- The pivot on which one arm of a bicycle rim brake swings. It is welded under a seat stay of the steel frame.
- Datum: the stay's centre line. The stay is 20 mm outside; the post stands square to it.
- The middle of the arm's hub lies 23 mm from the datum. The hub is 16 mm long with a 9 mm bore and must turn freely with little end play.
- An M6 screw enters the free end by 9.4 mm. It clamps a spring adjuster against that end, and the adjuster also keeps the arm on.
- Load in hard braking: 420 N sideways at the hub's middle, plus a tilting moment of 10 Nm; a grab can triple both.
- Rain and mud; painted with the frame, the running surface excepted.
- Needed: 40,000 a year.

A stepped pin does this job: a stud for the arm, a thicker base for the weld. At this volume it is cold headed, which also work-hardens the stud, then coped, drilled and tapped. The steel is chromoly in its weldable grade, 25CrMo4.

The stud is 8.9 mm for the 9 mm bore and 16.4 mm long, so the clamped adjuster leaves the 16 mm hub 0.4 mm of end play. Taking side load and tilt together, 420 N x 8 mm + 10 Nm = 13.4 Nm. On the stud drilled near its shoulder, about 62 mm³, that is 216 MPa; a tripled grab needs a test.

The base is 14 mm across. It gives the arm a shoulder and the weld a longer seam than the stud could. Its end is coped to the 20 mm stay, so it sits without a gap. The thread is 12 mm deep for the screw's 9.4, with the drill going 3 mm further.

The model, in CadQuery:

```python
"""Brake post. The origin is the middle of the arm's hub; z points to the stay, whose centre line runs along x at z = 23."""

from math import radians, tan
import cadquery as cq

SEAT_STAY_D = 20
BRAKE_DROP = 23
PIVOT_D = 9
PIVOT_BASE_D = 14
HUB_L = 16
POST_HOLE = 15
PIVOT_END = -HUB_L / 2 - 0.3


def turned(*outline):
    """A body of revolution about z from (diameter, z) corners."""
    return (
        cq.Workplane("XZ")
        .polyline([(d / 2, z) for d, z in outline])
        .close()
        .revolve(360, (0, 0, 0), (0, 1, 0))
    )


def hole(d, depth, point=False):
    """A hole up from the pivot's end; point: it ends in a 118 degree drill's cone."""
    tip = depth + (d / 2 * tan(radians(31)) if point else 0)
    outline = [(0, 0), (d, 0), (d, depth), (0, tip)]
    return turned(*outline).translate((0, 0, PIVOT_END))


def brake_post_blank():
    shoulder, top, stud = HUB_L / 2 + 0.1, BRAKE_DROP - 6.5, PIVOT_D - 0.1
    return turned((0, PIVOT_END), (stud, PIVOT_END), (stud, shoulder), (PIVOT_BASE_D, shoulder), (PIVOT_BASE_D, top), (0, top))


seat_stay = (
    cq.Workplane("YZ", origin=(0, 0, BRAKE_DROP))
    .circle(SEAT_STAY_D / 2)
    .extrude(PIVOT_BASE_D, both=True)
)

result = (
    brake_post_blank()
    .cut(seat_stay)
    .cut(hole(6, POST_HOLE - 3))  # M6
    .cut(hole(5, POST_HOLE, point=True))
)
```
